A stepping robot must know when a lifted carriage has landed. This swinging arm hangs beside a wheel, touches the floor first and works an optical switch. Nine a year.

From the pivot, in mm:

- Pivot: a neck that turns with the wheel, 6 diameter and 3.4 long between two faces. Its centre is 50 above the floor when the wheel stands; the tyre's radius is 50.
- Deck: from 53 to 57 above, with a slot 4.5 wide. It runs 4 toward the toe's side and 40 the other way. Its ends limit the swing.
- Switch: 5 wide gap, centred 60 above the pivot. Its beam is broken while the arm hangs, and clear after landing.
- The arm returns by its own weight.
- If the toe meets an edge or a gripping floor, it must not jam or lift the wheel.

A flat lever does everything here, so it is laser-cut from 3 mm 7075-T6, which runs freely on the neck, in the deck's slot and in the switch.

The leg is 13 mm wide and slants 35° from vertical. Its toe hangs 14 mm below the tyre, and landing swings it about 17°. The tail, 8 mm wide and 70 mm long, stands upright in the switch. At beam height it moves 18 mm, clear of the gap. The slanted leg's weight brings it back against the deck slot's end.

The eye is a slot, 6.2 mm wide with 28 mm of travel along the leg. The toe normally reaches 76.5 mm from the pivot; pushed back, it reaches 48.5 mm, inside the 50 mm tyre, so it cannot wedge under the wheel. An 8 mm radius surrounds the pivot, and two 4.5 mm holes lie near the toe.

The model, in CadQuery:

```python
"""Feeler."""

import cadquery as cq

cap_d = 14
feeler_t, feeler_w, feeler_l, feeler_slant = 3, 13, 70, 35
feeler_eye = 6.2
feeler_tail = 70
feeler_tail_w = 8
feeler_slide = 28  # the eye is a slot: an edge, or a floor that grips, pushes the toe back inside the tyre

# x runs along the feeler, from the pivot to the toe
slanted = cq.Workplane("XY").transformed(rotate=(0, 0, feeler_slant - 90))

arm = slanted.center(feeler_l / 2, 0).slot2D(feeler_l + feeler_w, feeler_w).extrude(feeler_t)
tail = (
    cq.Workplane("XY")
    .center(0, feeler_tail / 2)
    .rect(feeler_tail_w, feeler_tail)
    .extrude(feeler_t)
)
eye = (
    slanted.center(feeler_slide / 2, 0)
    .slot2D(feeler_slide + feeler_eye, feeler_eye)
    .extrude(feeler_t)
)
feeler_holes = (
    slanted.pushPoints([(feeler_l - 1, 0), (feeler_l - 13, 0)])
    .circle(4.5 / 2)
    .extrude(feeler_t)
)

result = (
    cq.Workplane("XY")
    .circle(cap_d / 2 + 1)
    .extrude(feeler_t)
    .union(arm)
    .union(tail)
    .cut(eye)
    .cut(feeler_holes)
)
```
